A drone's leg, a 20 mm tube leaning 20° from upright with its foot outward, has to be joined to the flat underside of the hull, whose floor is a 3 mm plate; there are two legs, so 200 joints a year. With the point where the tube's axis meets the hull as datum, screw heads on the floor inside have room only from 18 mm inboard to 12 mm outboard, and 4 mm in height. In a hard landing the leg pushes up with 1.3 kN and inboard with 1.6 kN; a bent leg must come off from outside, and the site is wet and salty.

The joint takes a side load even larger than the upward push, so I make it one solid piece of 6061, milled square to the leg with its top face cut at 20°. The head is 38 x 30 mm. The leg's upward push presses it against the hull, so the screws mainly have to hold it against the side load.

Four M4 threads, 8 mm deep in holes drilled 10 mm deep, stand square to the hull at 14 mm inboard and 4 mm outboard, 9 mm to either side. Their heads then fall inside the free strip. The two inboard threads run towards the head's inboard face, which leans with the leg. At 11 mm deep they would end only 0.2 mm from it, and the tap drill, which has to go some 2 mm deeper, would break out; the 10 mm holes leave a wall of 0.9 mm. The 8 mm of thread is deep enough, as an M4 x 10 screw through the 3 mm floor reaches in 7 mm. Below the head a 28 mm square socket with rounded corners takes the tube 34 mm deep in a 20.2 mm bore, leaving about 4 mm of wall. A single M4 cross bolt bears on the socket's flats. Taking it out frees the leg's upper end, while the mount stays on the hull.

CAD program (CadQuery, mm):

```python
"""Leg mount. The origin is where the axis of the leg (the strut) meets the underside of the hull (the hub); z runs up the leaning leg, x outboard and square to it."""

import cadquery as cq

CLEAR = {2.5: 2.9, 3: 3.4, 4: 4.5}  # clearance holes
EDGE = 0.5  # lead-in chamfers
LEG_LEAN = 20
ACROSS_PADS = 28
MOUNT_HEAD, MOUNT_NECK, MOUNT_FLOOR, MOUNT_L, MOUNT_BOLT, MOUNT_CORNER, MOUNT_SEAT = (38, 30), 18, 20, 54, 40, 9, 20.2
MOUNT_SCREWS, MOUNT_SCREW_DEPTH = [(x, y) for x in (-14, 4) for y in (9, -9)], 8  # from the strut's axis
MOUNT_DRILL = (3.3, 10)  # the threads' tap drill and its depth; it stays 0.9 inside the head's inboard face


def mount_head():
    return cq.Workplane("XY").box(*MOUNT_HEAD, 2 * MOUNT_NECK).edges("|Z").fillet(4)


def mount_socket():
    return cq.Workplane("XY").rect(ACROSS_PADS, ACROSS_PADS).extrude(-MOUNT_L).edges("|Z").fillet(MOUNT_CORNER)


hub = cq.Plane.XY().rotated((0, LEG_LEAN, 0))
above_hub = cq.Workplane(hub).rect(100, 100).extrude(50)
bolt = cq.Workplane("XZ").center(0, -MOUNT_BOLT).circle(CLEAR[4] / 2).extrude(ACROSS_PADS, both=True)

mount = (
    mount_head()
    .union(mount_socket())
    .cut(above_hub)
    .copyWorkplane(cq.Workplane("YX", origin=(0, 0, -MOUNT_L)))
    .cskHole(MOUNT_SEAT, MOUNT_SEAT + 2 * EDGE, 90, depth=MOUNT_L - MOUNT_FLOOR)
    .cut(bolt)
    .copyWorkplane(cq.Workplane(hub))
    .pushPoints(MOUNT_SCREWS)
    .hole(4, MOUNT_SCREW_DEPTH)
    .pushPoints(MOUNT_SCREWS)
    .hole(*MOUNT_DRILL)
)

result = mount
```
